A track is tensioned by moving its front wheel, and this piece carries that wheel while it slides. Measured from the belt's middle, the wheel's bearings, 10 mm bore, are centred at 28 mm on either side. The arms of a fork with 10 mm holes stand from 33.2 to 39.2 and hold the piece fore and aft. Frame plates from 40 to 45 have level slots 8.3 mm high, which guide it up and down; other parts cover the plates' outer faces. At full reverse pull the belt presses it back with 1,000 N and down with 670 N. It must not turn. Wet and grit are normal, and 40 a year are wanted.

The round part has to fill bearings and fork, yet the slots are only 8.3 mm high. So the bar is 9.98 mm in diameter and has two flats at each end, 8 mm apart and 5 mm long. They start at 39.5, just outside the fork, slide in the slots with 0.3 mm of play and stop the axle turning. A round end would bear on a line; the flats press the slot with about 13 MPa.

At 89 mm long, the axle ends 0.5 mm inside the plates' outer faces and cannot rub on what covers them.

Bending from the fork is 500 × 8.2 N mm and from the slots 335 × 14.3 N mm. Together they give 65 MPa, low for 303 stainless. The bar is faced, its flats are milled, and the round is ground for the bearings.

The part in build123d (millimetres):

```python
"""Idler axle. z runs along it from one end, so the belt's middle is at z = 44.5; the flats face up and down, along y."""

from build123d import *

AXLE_D = 10
FRAME_GAP = 80
PLATE_T = 5
AXLE_FLATS, AXLE_FLAT_L = 8, 5  # the idler's axle bears on the slot with these


def block(xs, ys, zs):
    """A box between two values on each axis."""
    (x0, x1), (y0, y1), (z0, z1) = sorted(xs), sorted(ys), sorted(zs)
    return Solid.make_box(x1 - x0, y1 - y0, z1 - z0, Plane((x0, y0, z0)))


def turn(section):
    """Revolves the half section (diameter, z) about z."""
    return Solid.revolve(Face(Wire.make_polygon([(d / 2, 0, z) for d, z in section])), 360, Axis.Z)


def cut(*tools):
    add(list(tools), mode=Mode.SUBTRACT)


def tube_section(bore, outside, length, edge=0.3):
    return [(bore, 0), (outside - 2 * edge, 0), (outside, edge), (outside, length - edge), (outside - 2 * edge, length), (bore, length)]


IDLER_AXLE_L = FRAME_GAP + 2 * PLATE_T - 1
AXLE_FIT = 0.02

with BuildPart() as axle:
    add(turn(tube_section(0, AXLE_D - AXLE_FIT, IDLER_AXLE_L, 0.5)))
    cut(*[block((-AXLE_D, AXLE_D), (s * AXLE_FLATS / 2, s * AXLE_D), (z, z + AXLE_FLAT_L)) for s in (1, -1) for z in (0, IDLER_AXLE_L - AXLE_FLAT_L)])

result = axle.part
```
